Current passes from a clamped wire to a circuit board through this part, one in each of a power supply's seven screw terminals: 1,400,000 a year. Datum: board face (z) and screw axis (y, positive toward the wire); mm.

- Board: 1.6 thick, hole 2.0 across at y −3.5.
- Plastic housing: a seat open toward the board, 4.9 wide, y −4.16 to −2.85, 6.2 high; above it the slot is 3.6 wide. The part must hold itself there before soldering.
- Steel cage: 3.18 wide inside, y ±2.1. Its roof rests at z 9.0. Its floor lifts the wire from z 3.8 by up to 4.
- The screw, with a flat point 2.3 across, presses toward the board at z 9.0 with 1,200 N.
- Wires of 18 to 12 AWG, stripped 5, must not go in too far.
- Current: up to 6 A.

The screw pushes from one side and the wire from the other, so the part needs a blade between z 7.8 and 9.0. That sets the strip at 1.21 mm. The blade is 2.4 mm wide, just over the screw's 2.3 mm point, and passes freely through the cage. Under the point the pressure is 1,200 / 4.15 = 289 MPa, which half-hard brass C260 bears.

One bend turns the blade down into a post. The post's face is 5.0 mm behind the cage's front edge, so it stops the wire at its stripped length.

The post is 4.8 mm wide, with barbs of 5.2 mm that bite 0.15 mm into each side of the seat. They taper toward the way in and are square behind, so the part goes in easily and resists pulling out.

The tail, 1.3 × 1.21 mm, carries 6 / 1.57 = 3.8 A/mm². Tin plating helps the solder joint. At this number a progressive strip tool is the cheap way.

The part in build123d (millimetres):

```python
"""Contact."""

from build123d import *

BLOCK_BACK = 5.6
CAGE_L = 4.2
CAGE_FLOOR = 3.8
CAGE_TRAVEL = 4
CONTACT_T, CONTACT_R, STRIP_L = 1.21, 1, 5
CONTACT_Y = CAGE_L / 2 - STRIP_L - CONTACT_T / 2  # the contact's post stops the wire
BLADE_TOP = CAGE_FLOOR + CAGE_TRAVEL + CONTACT_T
BLADE_W, POST_W, POST_H, TAIL_W, TAIL_L = 2.4, 4.8, 6, 1.3, 3.2
BARB_W = 5.2
BARB_Z = 0.8
BARB_SEAT = 3


def strip(points, thickness, radii):
    """Section of a bent strip: metal lies left of the points; radii are the inner ones."""
    corners = [Vector(p) for p in points]
    radii = radii if isinstance(radii, list) else [radii] * (len(corners) - 2)
    outer = [(b - a).cross(c - b).Z > 0 for a, b, c in zip(corners, corners[1:], corners[2:])]
    left = [(b - a).normalized().rotate(Axis.Z, 90) for a, b in zip(corners, corners[1:])]
    mitres = [(a + b) / (1 + a.dot(b)) for a, b in zip(left[:1] + left, left + left[-1:])]
    other = [p + m * thickness for p, m in zip(corners, mitres)]
    with BuildSketch() as section:
        with BuildLine():
            FilletPolyline(corners, radius=[r + thickness * o for r, o in zip(radii, outer)])
            FilletPolyline(other, radius=[r + thickness * (not o) for r, o in zip(radii, outer)])
            Line(corners[0], other[0])
            Line(corners[-1], other[-1])
        make_face()
    return section.sketch


def outline(*corners):
    """A face from corners (x, y) or (x, y, radius)."""
    with BuildSketch() as face:
        with BuildLine():
            Polyline([c[:2] for c in corners], close=True)
        make_face()
        for x, y, radius in (c for c in corners if len(c) == 3):
            fillet(face.vertices().sort_by_distance((x, y, 0))[0], radius)
    return face.sketch


def symmetric(*corners):
    """An outline from its right half."""
    return outline(*corners, *[(-c[0], *c[1:]) for c in reversed(corners) if c[0]])


back, post, barb = CONTACT_Y - CONTACT_T / 2, POST_W / 2, BARB_W / 2
with BuildPart() as contact:
    with BuildSketch(Plane.YZ):
        add(strip([(CAGE_L / 2, BLADE_TOP), (back, BLADE_TOP), (back, -TAIL_L)], CONTACT_T, CONTACT_R))
    extrude(amount=barb, both=True)
    # solder tail, barbed post and blade
    with BuildSketch(Plane.XZ):
        add(symmetric((TAIL_W / 2, -TAIL_L, 0.4), (TAIL_W / 2, 0), (post, 0, 0.4), (post, BARB_Z), (barb, BARB_Z), (barb, 2 * BARB_Z),
                      (post, BARB_SEAT), (post, POST_H, 0.8), (BLADE_W / 2, POST_H), (BLADE_W / 2, BLADE_TOP + 1)))
    extrude(amount=BLOCK_BACK, both=True, mode=Mode.INTERSECT)

result = contact.part
```
